This roller pulls the backing paper through a label machine. It sits on a stepper's 14 mm shaft, which has a 1 mm flat and can give 6.6 N m.

Measure forward from the mounting plate's face. The shaft ends at 25 mm. The paper is 80 mm wide and runs from 20 to 100 mm; it must not wander. A rubber roller, 20 mm across, presses it on with 50 N. Its axis is 25.7 mm from ours. From 20.5 back to 16 mm it is 13 mm across; behind that a lever passes 18 mm away.

An elastic belt, 8 mm wide, runs from 1.5 to 9.5 mm and drives the rewinder by a 50 mm pulley. The rewinder's empty core is 76 mm across and must always wind faster than we feed, so that the belt slips. A guide disc with an M6 screw closes the front end. Ten a year.

All the functions lie on one axis, so the roller is turned in one piece from 6061, which is light for a stepper to start and stop.

The face is 32 mm across, 81 mm long and knurled to grip the paper. Behind it a 3 mm flange, 38 mm across, guides the paper's edge with 0.5 mm to spare. It clears the pressure roller's 13 mm part by 25.7 - 19 - 6.5 = 0.2 mm.

The neck for the belt is 28 mm across. The rewinder then turns at 28/50 of our speed, and its 76 mm core winds 0.56 x 76 / 32 = 1.33 times as fast as we feed.

The bore is reamed 14 mm, 27 mm deep, and takes the 24 mm of shaft that reach it. An M5 set screw bears on the flat, 12 mm from the end and clear of the belt. The front end is tapped M6 for the disc.

The part in FreeCAD (millimetres):

```python
"""Feed roller. z = 0 is the end that is reamed for the stepper's shaft, 1 mm in front of the mounting plate's face, and z runs forward: a neck for the rewinder's belt, the flange, then the face, which is knurled."""

import math
import FreeCAD as App
import Part
from FreeCAD import Vector

SPINDLE_D = 14
HEAD_Y = 90
WEB_Y = 30
WEB_W = 80
FLANGE_D = 38
GUIDE_Y = (WEB_Y - WEB_W / 2 - 0.5, WEB_Y + WEB_W / 2 + 0.5)
FEED_D = 32
FEED_NECK = 28
FEED_BORE = 27
X = Vector(1, 0, 0)
Z = Vector(0, 0, 1)
PITCH = {3: 0.5, 4: 0.7, 5: 0.8, 6: 1, 8: 1.25, 10: 1.5, 12: 1.75, 20: 2.5}
TAP_DRILL = {3: 2.5, 4: 3.3, 5: 4.2, 6: 5, 8: 6.8, 10: 8.5, 12: 10.2}
POINT = math.tan(math.radians(31))  # a 118 degree drill point, per mm of radius


def rods(d, points, way, length):
    """A cylinder from each point along a way."""
    return [Part.makeCylinder(d / 2, length, Vector(*p), way) for p in points]


def blind(d, points, way, depth):
    """Drilled holes that end in the drill's point."""
    tips = [Part.makeCone(d / 2, 0, POINT * d / 2, Vector(*p) + way * depth, way) for p in points]
    return rods(d, points, way, depth) + tips


def tapped(d, points, way, depth):
    """Blind threads, drilled three pitches deeper."""
    return blind(TAP_DRILL[d], points, way, depth + math.ceil(3 * PITCH[d])) + rods(d, points, way, depth)


FEED_SCREW_Y = HEAD_Y - 13

neck, face, length = [HEAD_Y - 1 - y for y in (GUIDE_Y[1] + 3, GUIDE_Y[1], GUIDE_Y[0])]
piece = Part.makeCylinder(FEED_NECK / 2, neck)
piece = piece.fuse(Part.makeCylinder(FLANGE_D / 2, face - neck, Vector(0, 0, neck)))
piece = piece.fuse(Part.makeCylinder(FEED_D / 2, length - face, Vector(0, 0, face)))

cuts = blind(SPINDLE_D - 0.5, [(0, 0, 0)], Z, FEED_BORE + 3)
cuts += rods(SPINDLE_D, [(0, 0, 0)], Z, FEED_BORE)
cuts += tapped(6, [(0, 0, length)], Vector(0, 0, -1), 12)
cuts += rods(5, [(0, 0, HEAD_Y - 1 - FEED_SCREW_Y)], X, FEED_D)
for tool in cuts:
    piece = piece.cut(tool)

result = piece.removeSplitter()
Part.show(result)
```
